A tool hole in the side of a gearbox has to stay closed against dust and splashes, to IP54, except when a fitter tightens the motor clamp behind it. The hole is 8 mm across and at least 14 mm deep, with a 0.3 mm chamfer at its mouth in a flat aluminium face. The closure is pulled out and refitted by hand, and must hold by itself against vibration. It may stand up to 5 mm proud of the face, and should leave the last 5 mm of the hole free. It meets grease and temperatures from 0 °C to those of a warm gearbox. Each gearbox has one, so 6,000 are made a year.

Nitrile rubber stands grease and can hold by its own squeeze, so the plug needs no other fastening. It is compression moulded and parted at the head.

The stem is 8.2 mm across, a light fit in the 8 mm hole. Halfway along, a rib 8.9 mm across does the sealing, squeezed by 0.9 / 8.9 = 10%. A narrow rib seals with less push than a tight stem would need. Below it the end tapers to 7 mm, so that it finds the hole.

The stem is hollow, with walls of about 1.7 mm above the rib, close to the 1.5 mm head. This keeps the moulding even and lets the rib give inward. The head is 11 mm across. It stops the plug at the face and gives fingers an edge to pull. At 6 mm long, the stem stays well clear of the clamp.

CAD program (build123d, mm):

```python
"""Access plug. A hollow stopper with a sealing rib, drawn at its free size. Origin under its head."""

from build123d import *

LEAD = 0.5
ACCESS_D, PLUG_D, PLUG_RIB, PLUG_L, PLUG_BORE, PLUG_HEAD, PLUG_HEAD_T = 8, 8.2, 8.9, 6, 5, 11, 1.5


def chamfered(corners):
    """Corners (diameter, z) or (diameter, z, chamfer) of a turned outline, as points (radius, z)."""
    spots, points = [Vector(d / 2, z) for d, z, *_ in corners], []
    for k, (spot, corner) in enumerate(zip(spots, corners)):
        sides = spots[k - 1], spots[(k + 1) % len(spots)]
        points += [spot + (side - spot).normalized() * corner[2] for side in sides] if corner[2:] else [spot]
    return [(spot.X, spot.Y) for spot in points]


def turned(*corners):
    """A half section, revolved about z."""
    with BuildPart() as body:
        with BuildSketch(Plane.XZ):
            Polygon(*chamfered(corners), align=None)
        revolve(axis=Axis.Z)
    return body.part


with BuildPart() as plug:
    add(turned((0, PLUG_HEAD_T), (PLUG_HEAD, PLUG_HEAD_T, LEAD), (PLUG_HEAD, 0), (PLUG_D, 0), (PLUG_D, 1 - PLUG_L / 2), (PLUG_RIB, 0.5 - PLUG_L / 2),
               (PLUG_RIB, -0.5 - PLUG_L / 2), (ACCESS_D - 1, -PLUG_L), (PLUG_BORE, -PLUG_L), (PLUG_BORE - 0.2, 0), (0, 0)))

result = plug.part
```
